The welded cargo basket of a small robot needs straight members along its sides: two at floor level, two at shelf level and two on top. One design serves all six places.

- Cross rails and posts, 20 mm square, are welded to it near both ends. Their centre lines are 1,520 mm apart, and the basket's corners should finish flush.
- Wire mesh is tacked along it.
- Worst load, at shelf level: 20 kg of light goods spread along the 1,500 mm between the posts, with jolts of 3 g.
- It lives outdoors, is knocked about, and gets repaired by field welding.
- The basket's mass counts against a tight limit.
- 900 a year.

Square tube gives flat faces for posts, cross rails and mesh, and a saw cut is all it needs. I take 20 x 20 x 1.2 mm tube, the same width as its neighbours, so the faces line up at the corners.

With 200 N spread over 1,500 mm, the bending moment is 200 x 1,500 / 8 = 37,500 Nmm. The section modulus is about 510 mm³, which gives 74 MPa, and 221 MPa at 3 g. That calls for S355, since it would leave S235 almost no margin. The rail sags about 8 mm under the standing load, which a basket can bear.

Each rail weighs about 1.1 kg. It is 1,540 mm long, so its square ends come flush with the outer faces of the cross rails. The ends stay open, so the tube needs no vent hole for welding.

CAD program (CadQuery, mm):

```python
"""Long rail."""

import cadquery as cq

TUBE = 20
TUBE_WALL = 1.2
TUBE_CORNER = 1.5
BASKET_L = 1540

r = TUBE_CORNER * TUBE_WALL
bore = TUBE - 2 * TUBE_WALL

outer = cq.Workplane("XY").rect(TUBE, TUBE).extrude(BASKET_L).edges("|Z").fillet(r)
inner = cq.Workplane("XY").rect(bore, bore).extrude(BASKET_L).edges("|Z").fillet(r - TUBE_WALL)

result = outer.cut(inner)
```
